A servo tilts each drone rotor by 100 degrees, with 2.5 more at each end. You're designing the driven gear.

Datum: the tilt axis; y aft, z up, x along the axis. The pinion has 21 teeth, module 1, 20 degrees, 8 wide from x 19.5. Its axis is 40.5 mm from ours, 18 degrees below aft. The reduction is 60 to 21, the torque 4 N m lasting and 12 N m at the peak.

The gear drives an aluminium cradle. In cruise the cradle's ear has its outer face at x 20: 10.5 in radius round the axis, with a web from z 0 to 19 that runs forward to y -22. There the cradle's plate stands out to x 25.5. A ground 12 mm stub shaft sits in the ear and must be held by your part. The bearing's inner ring starts at x 27.5.

An 8 mm rod at y -17.4, z -14.8 stops the upward tilt at 102.5 degrees, against your part. Two per aircraft, 120 a year.

Only 105 degrees of the wheel ever work, so I keep 120 degrees of a 60-tooth wheel and drop the rest. That leaves one tooth past each end. The lower flank is a straight radial edge, and it is what meets the stop rod.

At the peak the teeth carry 12 / 0.030 = 400 N. On a 7 mm face that is about 400 / (7 x 1 x 0.42) = 136 MPa at the roots, which is little. The flanks decide on hardening: they bear about 190 x 2.5 x 0.88 x √(400 / (7 x 21) x 81 / 60) = 800 MPa at the peak, and 800 / √3 = 460 MPa at the lasting torque. Heat-treated 42CrMo4 of 300 HB stands about 700 MPa for good and 1.6 x 700 = 1120 MPa for up to 100,000 peaks, so it can be milled and hobbed with no hardening afterwards.

The bore is 11.97 mm, a press fit that holds the stub and centres the gear. An arm lies on the ear's web and takes a 4 mm pin, 19.7 mm from the axis. Even alone the pin would see only 609 N, or 48 MPa. Two sunk M3 screws clamp the arm.

A 15.5 mm hub stands 0.45 mm proud of the teeth, so only it can touch the bearing's inner ring. Three 9 mm holes save weight.

The model, in CadQuery:

```python
"""Sector. Pressed on the right pivot shaft, which centres it in the cradle's ear; pinned and screwed to that ear. Its hub bears on the bearing's inner ring. It is greased.
Drawn from the ear's face at x 20 of the datum: here x runs aft, y up and z along the tilt axis."""

import math
import cadquery as cq

LEAD_IN = 0.4
CLEAR = {2: 2.4, 3: 3.4, 4: 4.5, 5: 5.5}  # ISO 273 clearance holes
PIN_SLIP = 4.02
PLATE_X = 32
BOSS_HIGH = 4.5
PIVOT_BEARING = (12, 24, 6)
SHAFT_PRESS = PIVOT_BEARING[0] - 0.03
SPACER_D = 15.5
END_PLAY = 0.1
EAR_R = 10.5
EAR_WEB = (0, 19)
CRADLE_Y = (-28, -22)
MODULE = 1
SECTOR_TEETH = 60
PRESSURE = 20
BACKLASH = 0.03
SECTOR_FLANKS = (-27, 93)
SECTOR_HEEL = 24
SECTOR_X = (20, 27)
SECTOR_SCREWS, SECTOR_PIN, SECTOR_SEAT, SECTOR_ARM, SECTOR_HOLES = ((-11, 10.5), (-15.5, 1.5)), (-17.5, 9), (6, 3.2), (-21.5, 0.5, 14), (9, 19.5, (-3, 33, 69))


def polar(r, angle):
    return r * math.cos(math.radians(angle)), r * math.sin(math.radians(angle))


def gear_outline(teeth):
    """Involute teeth, one of them centred on x."""
    pitch, pressure = MODULE * teeth / 2, math.radians(PRESSURE)
    base, root, tip = pitch * math.cos(pressure), pitch - 1.25 * MODULE, pitch + MODULE
    involute = lambda a: math.tan(a) - a
    half = lambda r: math.pi / 2 / teeth - BACKLASH / 2 / pitch + involute(pressure) - involute(math.acos(min(base / r, 1)))
    first = max(base, root)
    radii = [root, *[(root + base) / 2] * (base > root), *(first + (tip - first) * share for share in (0.05, 0.18, 0.4, 0.7, 1))]
    spot = lambda r, a: (r * math.cos(a), r * math.sin(a))
    outline = cq.Workplane("XY").moveTo(*spot(root, -half(root)))
    for k in range(teeth):
        mid, step = 2 * math.pi * k / teeth, 2 * math.pi / teeth
        rising, falling = [spot(r, mid - half(r)) for r in radii], [spot(r, mid + half(r)) for r in radii[::-1]]
        outline = (
            outline.spline(rising[1:], includeCurrent=True)
            .threePointArc(spot(tip, mid), falling[0])
            .spline(falling[1:], includeCurrent=True)
            .threePointArc(spot(root, mid + step / 2), spot(root, mid + step - half(root)))
        )
    return outline.close()


def sector_blank(thick):
    """The sector before its teeth are cut; its arm lies on the cradle's ear."""
    (front, low, high), rim = SECTOR_ARM, MODULE * (SECTOR_TEETH / 2 + 2)  # the rim stands clear of the tooth tips
    first, middle, last = (polar(rim, angle) for angle in (SECTOR_FLANKS[0], sum(SECTOR_FLANKS) / 2, SECTOR_FLANKS[1]))
    heel = polar(SECTOR_HEEL, SECTOR_FLANKS[1])
    corners = (heel, polar(EAR_R, SECTOR_FLANKS[0]))
    return (
        cq.Workplane("XY")
        .polyline([last, heel, (front, high), (front, low), ear_tangent(EAR_WEB[0], 1), (0, 0), first])
        .threePointArc(middle, last)
        .close()
        .extrude(thick)
        .union(cq.Workplane("XY").circle(EAR_R).extrude(thick))
        .edges("|Z")
        .filter(lambda e: any(math.dist((e.Center().x, e.Center().y), corner) < 0.01 for corner in corners))
        .fillet(4.2)
    )


def sector_holes():
    return [polar(SECTOR_HOLES[1], angle) for angle in SECTOR_HOLES[2]]


def ear_tangent(z, way):
    """Where a line from the cradle's back at z touches its ear."""
    return polar(EAR_R, math.degrees(math.atan2(z, CRADLE_Y[1]) + way * math.acos(EAR_R / math.hypot(CRADLE_Y[1], z))))


face, hub = SECTOR_X[1] - SECTOR_X[0], PLATE_X - BOSS_HIGH - END_PLAY / 2 - SECTOR_X[0]
sector = gear_outline(SECTOR_TEETH).extrude(face).intersect(sector_blank(face))
for d, spots in ((SECTOR_HOLES[0], sector_holes()), (PIN_SLIP, [SECTOR_PIN])):
    sector = sector.cut(cq.Workplane("XY").pushPoints(spots).circle(d / 2).extrude(face))

# hub, bored for the shaft with a lead-in at both ends
sector = (
    sector.union(cq.Workplane("XY").circle(SPACER_D / 2).extrude(hub))
    .cut(cq.Workplane("XY").circle(SHAFT_PRESS / 2).extrude(hub))
    .edges("%CIRCLE")
    .filter(lambda e: abs(e.radius() - SHAFT_PRESS / 2) < 0.001)
    .chamfer(LEAD_IN)
)

# screws to the ear
sector = (
    sector.copyWorkplane(cq.Workplane("XY", origin=(0, 0, face)))
    .pushPoints(SECTOR_SCREWS)
    .cboreHole(CLEAR[3], SECTOR_SEAT[0], SECTOR_SEAT[1])
)

result = sector
```
